Design the middle finger's inner bone for a cord-driven prosthetic hand. Origin on the knuckle pin; x along the link, z toward its back.

- **Knuckle:** a tongue 8.3 mm wide on a 5 mm pin, 0 to 90°, with a stop face at x 6.9. The hand's block begins at x −8.5; below z −8 it slopes back, to x −13.5 at z −14, and from there down the palm lies at x −13.5.
- **Middle joint:** a 4 mm pin at x 34; a tongue 8.3 mm wide, 0 to 80°, with a stop face at x 28.1. The next link is hollowed to 7.9 mm about that pin, and its palm side is cut back further for this link's belly: from that pin, along its own axes, to x 9.8 at z −3 and x 8.9 at z −8.
- **Pins:** they go in from the little-finger side and mustn't show on the other.
- **Closing cord:** from x −14, z −11.4 on the block to x 25.5, z −1.2 from the second pin, on the next link. With the joints at 52° and 36° it must pull at least 14 and 9.5 mm from their pins.
- **Elastic:** 2 mm, along the back, with a knot in this link.

Neighbouring fingers stand 19 mm apart. The fingertip, 58 mm past the second pin, bears 30 N backward or sideways. 150 a year.

Both neighbours bring tongues, so the link is a fork at each end with a solid middle from x 6.9 to 28.1. Those two floors are the stops. The forks are 9.2 mm wide inside, which leaves 0.45 mm a side for paint. At the knuckle the body is about 16.3 mm wide, so each cheek is about 3.5 mm thick. Both ends reach 7.3 mm past their pins, inside the room given.

The pin holes end blind 7 mm past the middle, which hides them from the thumb side.

The cord's levers set the belly. A ceramic eyelet at x 20, z −7.4 puts the cord 16.0 and 10.6 mm from the pins at 52° and 36°. The body reaches 3 mm below the eyelet's middle to hold it, and open grooves on both sides let the cord swing.

The elastic runs in a way 2.6 mm wide, with a 6 mm pocket for its knot, open on the pins' side.

It is PA12, sintered on its side so that the layers run lengthwise; the bores are reamed.

The model, in CadQuery:

```python
"""Middle finger first link."""

import math
import cadquery as cq

KNUCKLE_BORE, JOINT_BORE = 5, 4
PIN_END = 7
FORK_WIDTH = 9.2
BALL = 7.3  # how far a first link reaches past each pin
KNUCKLE_R, HEEL_R = 6.3, 5.3  # tongues of the knuckle block and of the outer link
JOINT_GAP = 0.4
TONGUE_GAP = 0.6
KNUCKLE_STOP, HEEL_STOP = KNUCKLE_R + TONGUE_GAP, HEEL_R + TONGUE_GAP  # from each pin to the floor of its fork
BELLY = 9.6  # depth allowed for a first link under its far end
KEEL = 3  # and below the middle of its eyelet
FINGER_SECTIONS = [(8.4, BALL, BALL, 2.5), (8.2, 8.4, 6.8, 2.4), (7.5, None, 6.1, 2.3), (8.4, 7.8, 7.1, 2.6)]
PRINT_PLAY = 0.2  # a side, between sintered pieces
CORD_WAY_D = 2.4
GROOVE = 2.6
KNOT_D = 6
EYELET_LENGTH = 3
EYELET_SEAT = 3.2
ELASTIC_Z = 2.4  # at its middle knot the elastic lies so far behind the link's axis
KNUCKLE_MOUTH = 5.9
HEEL_MOUTH = 5.5
LEAD_IN = 0.3
FAR = 200  # past everything


def section(x, y0, y1, z0, z1, n):
    """A rounded outline across x, in two halves."""
    halves = []
    for side in (1, -1):
        fine = []
        for k in range(201):
            c, s = math.cos(k * math.pi / 200), math.sin(k * math.pi / 200) * (0 < k < 200)
            u, v = side * math.copysign(abs(c) ** (2 / n), c), side * s ** (2 / n)
            fine.append(cq.Vector(x, (y0 + y1 + (y1 - y0) * u) / 2, (z0 + z1 + (z1 - z0) * v) / 2))
        run = [0]
        for a, b in zip(fine, fine[1:]):
            run.append(run[-1] + (b - a).Length)
        points = [fine[0]]
        for k in range(1, 14):
            s = run[-1] * k / 14
            i = max(j for j, r in enumerate(run) if r <= s)
            points.append(fine[i] + (fine[i + 1] - fine[i]) * ((s - run[i]) / (run[i + 1] - run[i])))
        points.append(fine[-1])
        ends = [cq.Vector(0, 0, out * side * run[-1] / 14) for out in (1, -1)]
        halves.append(cq.Edge.makeSpline(points, tangents=ends, parameters=list(range(15)), scale=False))
    return cq.Wire.assembleEdges(halves)


def closing(row, depth):
    """Rows that close an end over depth, as a dome."""
    x, y0, y1, z0, z1, n = row
    out = []
    for f in (0.1, 0.2, 0.3, 0.4, 0.5, 0.6, 0.7, 0.8, 0.87, 0.93, 0.97):
        dy, dz = (1 - f) * (y1 - y0) / 2, (1 - f) * (z1 - z0) / 2
        out.append((x + depth * (1 - math.sqrt(1 - f * f)), y0 + dy, y1 - dy, z0 + dz, z1 - dz, n))
    return out


def even(rows, count=30):
    """Rows at even steps, on curves that pass through the given ones without overshooting."""
    steps = [math.hypot(b[0] - a[0], max(abs(v - u) for u, v in zip(a[1:5], b[1:5]))) for a, b in zip(rows, rows[1:])]
    rates = [[(v - u) / h for u, v in zip(a, b)] for a, b, h in zip(rows, rows[1:], steps)]
    slopes = [rates[0], *([2 * p * q / (p + q) if p * q > 0 else 0 for p, q in zip(a, b)] for a, b in zip(rates, rates[1:])), rates[-1]]
    out = []
    for i in range(count):
        s, k = i * sum(steps) / (count - 1), 0
        while k < len(steps) - 1 and s > steps[k]:
            s, k = s - steps[k], k + 1
        t, h = s / steps[k], steps[k]
        out.append([(1 + 2 * t) * (1 - t) ** 2 * a + t * (1 - t) ** 2 * h * p + t * t * (3 - 2 * t) * b + t * t * (t - 1) * h * q
                    for a, b, p, q in zip(rows[k], rows[k + 1], slopes[k], slopes[k + 1])])
    return out


def body(rows, start, end):
    """A smooth solid through the rows. start, end: depth of the domes that close it."""
    rows = closing(rows[0], start) + rows[1:-1] + closing(rows[-1], -end)[::-1]
    return cq.Solid.makeLoft([section(*r) for r in even(rows)])


length, (guide_x, guide_z), knot = 34, (20, -7.4), 15.5
sections = zip((-BALL, 0.45 * guide_x, guide_x, length + BALL), FINGER_SECTIONS)
rows = [(x, -half, half, -depth if depth else guide_z - KEEL, height, n) for x, (half, depth, height, n) in sections]
link = cq.Workplane(obj=body(rows, start=BALL - 0.8, end=BALL - 0.5))

for x in (KNUCKLE_STOP - FAR / 2, length - HEEL_STOP + FAR / 2):
    link = link.cut(cq.Workplane(origin=(x, 0, 0)).box(FAR, FORK_WIDTH, FAR))
for x, bore in ((0, KNUCKLE_BORE), (length, JOINT_BORE)):
    link = link.cut(cq.Workplane("XZ", origin=(x, PIN_END, 0)).circle(bore / 2).extrude(FAR))

# The elastic's middle knot lies in a pocket from the pins' side; its way rises from there to each fork.
link = link.cut(cq.Workplane("XZ", origin=(knot, KNOT_D / 2, ELASTIC_Z - 0.8)).circle(KNOT_D / 2).extrude(FAR))
floor, roof, far = ELASTIC_Z - GROOVE / 2, ELASTIC_Z + GROOVE / 2, length - HEEL_STOP
link = link.cut(
    cq.Workplane("XZ")
    .polyline([(KNUCKLE_STOP, ELASTIC_Z), (knot - KNOT_D / 2, floor), (knot + KNOT_D / 2, floor), (far, ELASTIC_Z - 0.5),
               (far, HEEL_MOUTH), (knot + KNOT_D / 2, roof), (knot - KNOT_D / 2, roof), (KNUCKLE_STOP, KNUCKLE_MOUTH)])
    .close()
    .extrude(GROOVE / 2, both=True)
)

# The bore that the eyelet is glued into, with a lead-in.
end, bore = EYELET_LENGTH / 2, EYELET_SEAT / 2
link = link.cut(
    cq.Workplane("XZ", origin=(guide_x, 0, guide_z))
    .polyline([(-end, 0), (-end, bore), (end - LEAD_IN, bore), (end + PRINT_PLAY, bore + LEAD_IN),
               (end + 1, bore + LEAD_IN), (end + 1, 0)])
    .close()
    .revolve(360, (0, 0, 0), (1, 0, 0))
)

# The cord lifts out of an open groove on each side of its eyelet; the narrower one is the eyelet's shoulder.
for toward, width in ((-1, CORD_WAY_D), (1, EYELET_SEAT + 2 * JOINT_GAP)):
    link = link.cut(
        cq.Workplane("YZ", origin=(guide_x + toward * EYELET_LENGTH / 2, 0, guide_z - BELLY))
        .slot2D(2 * BELLY + width, width, 90)
        .extrude(toward * length)
    )

result = link
```
